One small lamp should light up the leading edge of a toy drone's left wing. Positions are (out, back) from the drone's centre line and the lamp's axis; heights are from the floor of a tray cut into the wing's front.
- Lamp: a 3 mm LED, 4 mm up, pointing outward, its tip at 15.7 out.
- Tray: open to the front, with its rear wall from (25.2, 6.1) to (52.3, 42.7) and its outer wall from there to the wing's edge at (59.2, 37.7). The drone's body closes the inner end; its side is 17.3 out beside the lamp, which shines through an opening in it, 5 wide and 6.5 high. The floor is 1.5 mm thick and the wing's top is at 8.5.
- The wing's own edge would run from (30, -1.5) to (65, 45.5).
- Fixing from below: a 2.6 x 8 tapping screw at (49.4, 32.3) and a 2.6 mm locating hole at (29.1, 3.3).
- It glows yellow, and survives drops.
- 60,000 a year.

This piece is lamp cover and wing edge in one. Clear yellow copolyester lets the light through and is tough enough for an edge that hits the floor first.

It is moulded as a hollow bar, open below, with a 1.5 mm skin. A solid bar over 9 mm thick would cool slowly and sink. The top stands 0.7 mm above the wing, and the front a little ahead of its edge, so the glow shows from above and from the front.

The inner end has an opening in line with the LED. Seven round columns, 2 mm thick, hang inside along the front edge to catch the light. Going straight on, the middle of the beam misses them: the lamp points straight out, the edge runs back at 54°, and the beam leaves through the front skin 34 mm out, just ahead of the first column. So the lamp must be a diffused LED with a viewing angle of at least 60°. Even that reaches only the first two, and the first through the clear peg: from 21° off the lamp's axis the bar's own rear skin turns the light away, and the third column lies at 25°. The outer five would get little but stray light.

So a clear elbow, 3 mm wide, hangs from the top just beyond the lamp and turns the middle of the beam's upper half along the edge. Its inner end is 5.3 mm from the lamp's tip, so it takes in light up to about 16° to either side; the rest of that half is not turned. The lamp's axis meets its slanting face at 63° from square, and light 30° off the axis still meets it at 44°. Copolyester turns back all light beyond about 40°, so the face is a mirror without any coating, but it and the elbow's two ends must be polished in the mould. From the elbow's outer end, the outer five columns lie 8 to 20° off the turned beam. The lower half of the beam passes underneath to the first two. The elbow also encloses the top of the peg, which would otherwise stand in the turned beam. It is twice as thick as the skin, so a slight sink may show above it. How brightly the outer end glows must be tried on a clear sample before the mould is cut.

A screw boss near the outer end and a peg near the lamp hold the bar from below, so no screw head lies on top, though the screw's shank shows through the clear skin. Everything draws straight down.

The model, in CadQuery:

```python
"""Left light bar, drawn in its place on the drone.

x runs out from the centre line, y back and z up; the lamp's axis is at y = 184.5 and the tray's floor at z = 139.
"""

from math import atan2, cos, radians, sin, tan
import cadquery as cq

WALL = 1.8
DRAFT = 1
RIB_DRAFT = 0.6
PILOT = 2.1
BOSS = 5.6
TRAY_Z = 139
WING_Z = 147.5
LIGHT_BAR, FLUTES = [(17, 180.4), (31, 180.5, 5), (60.5, 220.5, 3), (52.3, 226.6), (25.5, 190), (19.2, 189)], 7
BAR_SCREW, BAR_PEG = (49.4, 216.8), (29.1, 187.8)
BAR_ELBOW = [(21, 183), (23.7, 183), (29.6, 186), (31.3, 188.2), (28.9, 190), (25.9, 186), (21, 186)]  # its second side is the mirror; polish that and both ends
LAMP_Z = 143
SIDE_LAMP = (10.5, 184.5)


def rect(u0, u1, v0, v1):
    return [(u0, v0), (u1, v0), (u1, v1), (u0, v1)]


def shifted(points, by, closed=False):
    """The line that runs alongside, so far to the left."""
    count, result = len(points), []
    for i, p in enumerate(points):
        before = points[i - 1] if i or closed else None
        after = points[(i + 1) % count] if i < count - 1 or closed else None
        ways = [atan2(b[1] - a[1], b[0] - a[0]) for a, b in ((before, p), (p, after)) if a and b]
        bend = atan2(sin(ways[-1] - ways[0]), cos(ways[-1] - ways[0]))
        reach, way = by / cos(bend / 2), ways[0] + bend / 2
        radius = max(p[2] - (by if bend > 0 else -by), 0.5) if len(p) > 2 and p[2] else 0
        result.append((p[0] - reach * sin(way), p[1] + reach * cos(way), radius))
    return result


def section(z, outline, inset):
    """The outline at height z, moved inwards, with its corners rounded."""
    corners = shifted(outline, inset, closed=True)
    line = cq.Workplane("XY", origin=(0, 0, z)).moveTo(*corners[0][:2])
    for before, (u, v, radius), after in zip(corners, corners[1:], corners[2:] + corners[:1]):
        if radius:
            a = atan2(v - before[1], u - before[0])
            b = atan2(after[1] - v, after[0] - u)
            t = radius * tan((b - a) / 2)
            line = line.lineTo(u - t * cos(a), v - t * sin(a))
            line = line.tangentArcPoint((u + t * cos(b), v + t * sin(b)), relative=False)
        else:
            line = line.lineTo(u, v)
    return line.close().val()


def pad(start, end, outline, inset=0, edge=None):
    """A block from start to end, narrowing by the draft; edge = (height, width) bevels the far end."""
    knee = end - edge[0] * (1 if end > start else -1) if edge else end
    narrowed = inset + abs(knee - start) * tan(radians(DRAFT))
    sections = [section(start, outline, inset), section(knee, outline, narrowed)]
    if edge:
        sections.append(section(end, outline, narrowed + edge[1]))
    return cq.Workplane(obj=cq.Solid.makeLoft(sections, True))


def pin(start, end, spot, diameter, taper=RIB_DRAFT):
    """A round pin from start to end, narrowing by the draft."""
    height = abs(end - start)
    return cq.Workplane(
        obj=cq.Solid.makeCone(
            diameter / 2,
            diameter / 2 - height * tan(radians(taper)),
            height,
            cq.Vector(*spot, start),
            cq.Vector(0, 0, 1 if end > start else -1),
        )
    )


def make_left_light_bar():
    top = WING_Z + 0.7
    root = top - 1.5
    (u0, v0, _), (u1, v1, _) = shifted(LIGHT_BAR[1:3], 1.7)
    flutes = [(u0 + (u1 - u0) * (k + 2) / (FLUTES + 4), v0 + (v1 - v0) * (k + 2) / (FLUTES + 4)) for k in range(FLUTES)]

    piece = pad(TRAY_Z, top, LIGHT_BAR, edge=(1.6, 1.6))
    piece = piece.cut(pad(TRAY_Z, root, LIGHT_BAR, inset=1.5, edge=(0.8, 0.8)))
    for spot in flutes:
        piece = piece.union(pin(root, TRAY_Z + 1, spot, 2, taper=DRAFT))
    piece = piece.cut(pad(TRAY_Z, LAMP_Z + 2.5, rect(15, 21, SIDE_LAMP[1] - 2.5, SIDE_LAMP[1] + 2.5)))
    # the elbow turns the middle of the beam's upper half along the edge, and encloses the top of the peg
    piece = piece.union(pad(root, LAMP_Z, BAR_ELBOW))
    # screw boss, cored from its end down to the wall
    piece = piece.union(pin(root, TRAY_Z, BAR_SCREW, BOSS + 2 * (root - TRAY_Z) * tan(radians(RIB_DRAFT))))
    piece = piece.cut(pin(TRAY_Z, root, BAR_SCREW, PILOT + 0.06))
    return piece.union(pin(root, TRAY_Z - WALL, BAR_PEG, 2.6))


result = make_left_light_bar()
```
